Wanted: the worm for a small gearbox that lifts a toy's arm. It must hold the arm when the motor is off.

Datum: the motor's front face. The shaft is 2 mm, knurled, and ends 9.5 mm out. It turns at 9,000 rpm with 1 mN m. The motor's nose fills the first 1.6 mm, and the gearbox wall stands at 17.3 mm.

The mating wheel is acetal with 28 straight teeth of module 0.5, 20° pressure angle, a profile shift of −0.3 and a face of 2.5 mm. Its axis crosses at right angles, 9.05 mm out and 9.4 mm to the side. One turn of the worm moves it by one tooth.

When a child forces the arm, the wheel pushes along the worm with up to 4 N. The gearbox is greased once and closed for life. Three go into each toy, so 150,000 a year.

One tooth a turn means a single start with a lead of π × 0.5 = 1.57 mm. On a 5 mm pitch diameter the lead angle is atan(1.57 / (π × 5)) = 5.7°. That is shallow enough to hold at ordinary plastic friction, which a greased sample must confirm.

I choose nylon, PA6, because it runs well against the wheel's acetal. The thread is 5.9 mm over its crests and 3.9 mm at the root, which leaves nearly 1 mm of wall round the bore. The bore is 1.98 mm, for a press fit on the knurled shaft.

The worm is 9 mm long and centred on the wheel. Its thread runs out at both ends, so there is no thin, sharp start. The mould parts through the axis to free the thread, and a slide forms the bore. A plain thread isn't quite free: because it climbs, each flank catches behind the steel by up to 0.04 mm beside the parting. So the flanks are flattened there along the mould's draw, at most 0.045 mm deep and within 36° of the parting. Each flat ends in a steeper climb, up to 11° on the pitch diameter. A forced worm may turn back there by less than a tenth of a turn, to the gentler slope beside the parting, and should hold on that; the greased sample must confirm this too.

The part in build123d (millimetres):

```python
"""Worm. One start, right-handed; the groove crosses +x at z = 0.
z = 0 is the end toward the motor, 4.55 mm out from the motor's front face, and +z points away from the motor."""

import math
from build123d import *

PRESS = 0.04  # on the diameter, steel in plastic; this small bore takes half of it
MODULE = 0.5
WORM_D, WORM_LENGTH, WORM_LEAD = 5, 9, math.pi * MODULE
GEAR_PIN = 2
GEAR_BORE = GEAR_PIN - PRESS / 2
X = Vector(1, 0, 0)
Z = Vector(0, 0, 1)


def turned(profile, origin, axis, toward, angle=360):
    """A profile of (radius, distance along the axis), revolved from the side toward."""
    origin = Vector(origin)
    return Solid.revolve(Face(Wire.make_polygon([origin + toward * r + axis * s for r, s in profile])), angle, Axis(origin, axis))


ORIGIN = Vector(0, 0, 0)


def shaft_bore(d, z0, z1):
    """A bore with a lead-in at each end."""
    return turned([(0, z0), (d / 2 + 0.15, z0), (d / 2, z0 + 0.3), (d / 2, z1 - 0.3), (d / 2 + 0.15, z1), (0, z1)], ORIGIN, Z, X)


tip, root, flank = WORM_D / 2 + 0.9 * MODULE, WORM_D / 2 - 1.1 * MODULE, math.tan(math.radians(20))
def half_groove(r):
    return WORM_LEAD / 4 + 0.07 + (r - WORM_D / 2) * flank
section = Face(Wire.make_polygon([(r, 0, way * half_groove(r)) for r, way in ((root, -1), (tip + 0.1, -1), (tip + 0.1, 1), (root, 1))]))
groove = Solid.sweep(section, Edge.make_helix(WORM_LEAD, WORM_LEAD, WORM_D / 2), is_frenet=True)
# The mould parts at x = 0 and draws along x. Beside the parting, the groove's outline is cut straight on along the draw, so that no flank catches;
# the relief is drawn at +x, reaches in to where the root no longer shades the flanks, and spares the core.
outline = Face(Wire.make_polygon([(r, -3, way * half_groove(r)) for r, way in ((root - 0.12, -1), (tip + 0.1, -1), (tip + 0.1, 1), (root - 0.12, 1))]))
relief = Solid.extrude(outline, Vector(0, 6, 0)) - turned([(0, -1), (root - 0.02, -1), (root - 0.02, 1), (0, 1)], ORIGIN, Z, -X)
with BuildPart() as part:
    add(turned([(0, 0), (root - 0.1, 0), (root - 0.1, 0.6), (tip, 1.4), (tip, WORM_LENGTH - 1), (root - 0.1, WORM_LENGTH - 0.2), (root - 0.1, WORM_LENGTH),
                (0, WORM_LENGTH)], ORIGIN, Z, Vector(-1, 1, 0).normalized()))
    for turn in range(-1, math.ceil(WORM_LENGTH / WORM_LEAD) + 1):
        add(groove.moved(Pos(0, 0, turn * WORM_LEAD)), mode=Mode.SUBTRACT)
    for k in range(1, 11):  # the groove crosses the parting twice a turn
        add(relief.moved(Pos(0, 0, (k / 2 + 1 / 4) * WORM_LEAD) * Rot(0, 0, 180 * k + 90)), mode=Mode.SUBTRACT)
    add(shaft_bore(GEAR_BORE, 0, WORM_LENGTH), mode=Mode.SUBTRACT)

result = part.part
```
